Two of these crossbars tie the front posts of a robot's cabinet together and carry a camera post behind them; 40 are needed a year. The posts are 20 mm square slotted profiles, 316 mm apart between their inner faces, and an M5 cap screw comes through each, reaching 11 mm into the bar's end on its axis. The camera post bears, over a 1 mm shim at the upper bar and the 1 mm wall of a drip tray at the lower, on the bar's rear face at mid-length and is drawn up by one M5 cap screw from the front, whose head must not stand out, since a panel covers that face. Panel and deck screws use M4 hammer nuts for 6 mm slots in the front and top faces. A hand on the camera post loads the upper bar with 290 N, fore or aft, at its middle. Air is wet.

Panel and deck already call for 6 mm slots, so the bar is the same 20 mm profile as the posts, in 6063-T6. It is sawn to 316 mm, and its central bore is tapped M5 for 14 mm at each end, 3 more than the screws reach.

At mid-length a 5.5 mm hole goes through from front to rear. A 9.5 mm counterbore opens the front slot down to its floor, 6.1 mm deep. The 5 mm screw head sits there, below the panel, and presses on the solid core instead of the slot's thin lips.

That hole is the weakest section, and it lies where bending is greatest. Taken as a beam on two supports, 290 N x 316 / 4 = 23 Nm. With about 620 mm³ of section modulus left, stress is 37 MPa, about a fifth of yield.

The part in OpenSCAD (millimetres):

```openscad
// Front rail. It lies along z, with the origin at its middle, its front toward +x and its top toward -y.

$fn = 96;

CLEAR_5 = 5.5;  // clearance hole for M5
M5_COUNTERBORE = 9.5;
CELL = 20;
CAB_HALF = 180;
PANEL_T = 2;
POST_X = CAB_HALF - PANEL_T - CELL / 2;
RAIL_TAP = 14;
TAP_BORE = 5;

// T-slot profile, 20 series, slot 6
opening = 6.2;
lip = 1.8;
room = 11;
SLOT_DEPTH = 6.1;
floor_half = 2.8;
bore = 4.2;
corner = 1.5;

eps = 0.01;

module slot() {
    knee = SLOT_DEPTH - (room / 2 - floor_half);
    half = [
        [opening / 2, eps],
        [opening / 2, -lip],
        [room / 2, -lip],
        [room / 2, -knee],
        [floor_half, -SLOT_DEPTH]
    ];
    polygon(concat(
        [for (i = [len(half) - 1 : -1 : 0]) half[i]],
        [for (p = half) [-p[0], p[1]]]
    ));
}

module profile_section() {
    difference() {
        offset(r = corner) square(CELL - 2 * corner, center = true);
        for (a = [0 : 90 : 270])
            rotate(a) translate([0, CELL / 2]) slot();
        circle(d = bore);
    }
}

// An M5 cap screw passes through the profile, with its head on the floor of the slot.
module joint_holes(heights) {
    for (z = heights)
        translate([0, 0, z]) rotate([0, 90, 0]) {
            cylinder(d = CLEAR_5, h = CELL + 2 * eps, center = true);
            translate([0, 0, CELL / 2 - SLOT_DEPTH])
                cylinder(d = M5_COUNTERBORE, h = SLOT_DEPTH + eps);
        }
}

module rail(length) {
    difference() {
        linear_extrude(height = length, center = true) profile_section();
        translate([0, 0, -length / 2 - eps])
            cylinder(d = TAP_BORE, h = RAIL_TAP + eps);
        translate([0, 0, length / 2 - RAIL_TAP])
            cylinder(d = TAP_BORE, h = RAIL_TAP + eps);
    }
}

module front_rail() {
    difference() {
        rail(2 * POST_X - CELL);
        joint_holes([0]);
    }
}

front_rail();
```
